Design a truck's drive wheel shaft, 100 a year. Positions run from the wheel's mid-plane, positive into the gearbox.

The wheel hub has a 40 mm bore and five 11 mm holes on a 68 mm circle, and its face lies at -17.5. The gearbox starts at 0 with a lip seal for a 45 mm shaft, 8 mm deep. Two taper roller bearings of 35 mm bore have their inner rings at 11.25 to 28.25 and 104 to 121. A bevel gear of 35 mm bore fills 28.25 to 72, with a 10 x 8 x 40 key centred at 50; a loose spacer follows it. An M30 x 1.5 lock nut, 7 mm thick, bears at 121. The cover's recess ends at 135.

The tyre carries 6.2 kN and may be pushed sideways with 3.7 kN at the floor, 115 mm below. Peak torque is 350 N m.

Everything inside the gearbox slides on from one end, so the shaft steps down that way: 45 mm under the seal, one 35 mm seat for both bearings, gear and spacer, then the M30 thread. The shoulder at 11.25 takes the nut's clamping force through the whole stack.

Bending is worst at the first bearing: 6.2 kN x 20 mm + 3.7 kN x 115 mm = 550 N m. Even taken on the keyed section's 3,570 mm³ that is 154 MPa, which 42CrMo4 bears with room for the torque. At peak the key presses its 5 mm deep seat with 20 kN over 30 x 5 mm, 133 MPa.

An 88 x 14 mm flange in one piece with the shaft carries the wheel. A 39.96 mm spigot centres the hub, and five M10 threads run through the flange.

Seats and thread are turned in one chucking so that they run true. The key seat is milled. The shaft ends at 131, 4 short of the cover.

The model, in FreeCAD:

```python
"""Wheel shaft."""

import math
import FreeCAD as App
import Part
from FreeCAD import Vector

PRESS_FIT = 0.03
TAPER_W = 18.25
CONE_A = 10
CONE_B = 104
FLANGE_X = -17.5
CONE_SEAT = 35 + PRESS_FIT / 2


def polar(r, angle, about=(0, 0)):
    return about[0] + r * math.cos(math.radians(angle)), about[1] + r * math.sin(math.radians(angle))


def bolt_circle(d, count, start=0):
    return [polar(d / 2, start + 360 * k / count) for k in range(count)]


WHEEL_BOLTS = bolt_circle(68, 5)


def turned(corners):
    """A half section for revolving about z, through corners (diameter, z) or (diameter, z, chamfer)."""
    points, line = [Vector(c[0] / 2, 0, c[1]) for c in corners], []
    for k, (corner, p) in enumerate(zip(corners, points)):
        if len(corner) == 3:
            for j in (k - 1, k + 1):
                line.append(p + (points[j % len(points)] - p).normalize() * corner[2])
        else:
            line.append(p)
    return Part.Face(Part.makePolygon(line + [line[0]]))


def holes(d, spots, z0, z1):
    return [Part.makeCylinder(d / 2, z1 - z0, Vector(u, v, z0)) for u, v in spots]


def key_seat(d, w, depth, z, length):
    """A DIN 6885 seat on the +x side of a shaft."""
    x = d / 2 - depth
    r = w / 2
    low, high = z - length / 2, z + length / 2
    a, b = Vector(x, r, low + r), Vector(x, r, high - r)
    c, e = Vector(x, -r, high - r), Vector(x, -r, low + r)
    slot = Part.Wire([
        Part.LineSegment(a, b).toShape(),
        Part.Arc(b, Vector(x, 0, high), c).toShape(),
        Part.LineSegment(c, e).toShape(),
        Part.Arc(e, Vector(x, 0, low), a).toShape(),
    ])
    return Part.Face(slot).extrude(Vector(d - x, 0, 0))


WHEEL_KEY = (35, 10, 5, 50, 40)  # shaft, width, depth, middle, length

nut = CONE_B + 17
section = turned([(0, -33), (39.96, -33, 1), (39.96, FLANGE_X), (88, FLANGE_X, 0.5), (88, -3.5, 0.5), (45, -3.5), (45, CONE_A + TAPER_W - 17, 1), (CONE_SEAT, CONE_A + TAPER_W - 17), (CONE_SEAT, nut - 3.5, 0.5),
                  (27.7, nut - 3.5), (27.7, nut - 0.35), (30, nut - 0.35), (30, nut + 10, 1), (0, nut + 10)])
shaft = section.revolve(Vector(0, 0, 0), Vector(0, 0, 1), 360)
for hole in holes(10, WHEEL_BOLTS, FLANGE_X, 0):
    shaft = shaft.cut(hole)
shaft = shaft.cut(key_seat(*WHEEL_KEY))

result = shaft
Part.show(result)
```
